Something has to keep dust out of the last gap on the robot's wrist, where the tool flange turns against the joint. Start at the joint's front face and measure forward along the axis.

The fixed reducer flange is ø111 and fills the first 8 mm. Then comes a 1 mm running gap, then the turning tool flange: a ø112 seat, 5 mm wide, ending at a ø115.6 shoulder. Behind the start lies the joint's ø116 barrel, which the part must not rub on endways.

The flange turns at up to 210° a second, either way. The seal should come off by hand when someone opens the joint. Workshop air, some cardboard dust. We build 150 robots a year, one each.

A lip seal would need a machined housing. An elastic band needs none, and peels off by hand. It is silicone, sawn from extruded sleeve, so there is no mould to pay for at 150 a year.

The free bore is ø109.6. On the ø112 seat it stretches by 2%, which grips the turning flange. Its free edge reaches back over the gap and wipes the ø111 reducer flange. At 210°/s that edge slides at only 0.2 m/s.

The width is 13.8 mm: 5 of seat, 1 of gap and 8 of reducer flange, less 0.2 so that it doesn't rub on the barrel's end. The wall is 3.2 mm. Stretched, the band stands about 1 mm proud of the barrel, which I accept.

CAD program (FreeCAD, mm):

```python
"""Tool band. z = 0 is its end at the tool flange's shoulder, 14 mm in front of the joint's front face, and z runs back toward the joint."""

import FreeCAD as App
import Part
from FreeCAD import Vector

BARREL = 116
FLANGE = 8  # thickness of the reducer's flange
BAND_GAP = 0.2
BAND_WALL = 3.2  # stretched 2% over its seat, its free edge wiping the reducer's flange; drawn with its free bore
RUNNING_GAP = 1
TOOL_SEAT = 5

d = BARREL
bore = BARREL - 2 * BAND_WALL
z0 = 0
z1 = FLANGE + RUNNING_GAP + TOOL_SEAT - BAND_GAP

outside = Part.makeCylinder(d / 2, z1 - z0, Vector(0, 0, z0))
inside = Part.makeCylinder(bore / 2, z1 - z0, Vector(0, 0, z0))

result = outside.cut(inside)
Part.show(result)
```
